- Job: ties a ball nut to the carriage that moves a palletizing robot's arm in and out.
- Datum: the screw's axis.
- Nut: 63 mm body, 89 long; flange 93 across with flats 70 apart; eight M8 on a 78 circle, at 15 and 45 degrees either side of the horizontal.
- Above: the carriage, with a ground plate 4.4 thick under it whose lower face lies 57 above the axis. Four M16 at ±42 across and ±15 along; two 10 mm dowels at ±15 across, reamed at assembly.
- Below: cables pass 55 mm under the axis.
- Load: 29 kN along the screw when all brakes fall in, either way.
- Greased, some dust. 300 a year.

29 kN acts 57 mm below the joint, so the housing should be a solid block with a broad foot. I saw it from C45 flat bar, 127 by 63.5, and machine it to 105 high. It ends 48 mm below the axis, 7 mm clear of the cables.

Four M16 at about 75 kN each, with a friction of 0.12, hold 36 kN, so the joint does not slip. The dowels only keep the position once the nut has been aligned.

The M16 holes stand 42 mm out, beside the 63 mm bore, and are tapped 25 deep. The dowel holes lie over the bore, but 15 mm deep they still leave about 10 mm of steel. The bore has a lead-in, so the nut slides in square. Its eight M8 threads are 19 deep in the front face.

The model, in FreeCAD:

```python
"""Nut housing."""

import math
import FreeCAD as App
import Part
from FreeCAD import Vector


def sin(angle):
    return math.sin(math.radians(angle))


def cos(angle):
    return math.cos(math.radians(angle))


def polar(length, angle, start=(0, 0)):
    return start[0] + length * cos(angle), start[1] + length * sin(angle)


def corners(x, y):
    return [(i * x, j * y) for i in (-1, 1) for j in (-1, 1)]


DOWEL = 10
DOWEL_IN = 15
LEAD_IN = 1
PRESS = 0.03
DOWEL_SEAT = DOWEL - PRESS
CARRIAGE_SEAT = 1.4
REACH_OFFSET = 60
NUT_D = 63
NUT_BELOW = 48
NUT_SCREWS = [polar(39, a + b) for a in (0, 180) for b in (-45, -15, 15, 45)]
NUT_HOUSING_TAPPED = 25
NUT_HOUSING_WIDE, NUT_HOUSING_LONG, NUT_HOUSING_SCREWS, NUT_HOUSING_DOWELS = 127, 63.5, corners(15, 42), [(0, -15), (0, 15)]  # four M16: friction holds 36 kN, against 29 of a braked stop
FITTING = 4.4
NUT_STANDS_OFF = FITTING - CARRIAGE_SEAT
Y = Vector(0, 1, 0)
Z = Vector(0, 0, 1)


def level(points, z):
    return [Vector(x, y, z) for x, y in points]


def holes(piece, points, way, d, depth):
    """Plain or tapped holes, from the points into the work."""
    return piece.cut([Part.makeCylinder(d / 2, depth, p, way) for p in points])


def seat(piece, point, way, d, depth):
    """A fitted bore with a 30 degree lead-in."""
    piece = holes(piece, [point], way, d, depth)
    return piece.cut(Part.makeCone(d / 2 + LEAD_IN * sin(30) / cos(30), d / 2, LEAD_IN, point, way))


def dowel_holes(piece, points, way, d=DOWEL_SEAT, depth=DOWEL_IN):
    """Blind reamed holes that end in the drill's point."""
    piece = holes(piece, points, way, d, depth)
    return piece.cut([Part.makeCone(d / 2, 0, 0.3 * d, p + way * depth, way) for p in points])


def block(x, y, z):
    """A box between the given limits."""
    return Part.makeBox(x[1] - x[0], y[1] - y[0], z[1] - z[0], Vector(x[0], y[0], z[0]))


def nut_housing(d, offset, below, long, m, nut_screws):
    half = NUT_HOUSING_WIDE / 2
    piece = block((-half, half), (-below, offset - NUT_STANDS_OFF), (0, long))
    piece = seat(piece, Vector(0, 0, 0), Z, d, long)
    return holes(piece, level(nut_screws, 0), Z, m, 19)


def on_foot(points, offset, long):
    """Places on the face with which a nut's housing lies on its fitting plate."""
    return [Vector(across, offset - NUT_STANDS_OFF, long / 2 + along) for along, across in points]


piece = nut_housing(NUT_D, REACH_OFFSET, NUT_BELOW, NUT_HOUSING_LONG, 8, NUT_SCREWS)
piece = holes(piece, on_foot(NUT_HOUSING_SCREWS, REACH_OFFSET, NUT_HOUSING_LONG), Y * -1, 16, NUT_HOUSING_TAPPED)
piece = dowel_holes(piece, on_foot(NUT_HOUSING_DOWELS, REACH_OFFSET, NUT_HOUSING_LONG), Y * -1)

result = piece.removeSplitter()
Part.show(result)
```
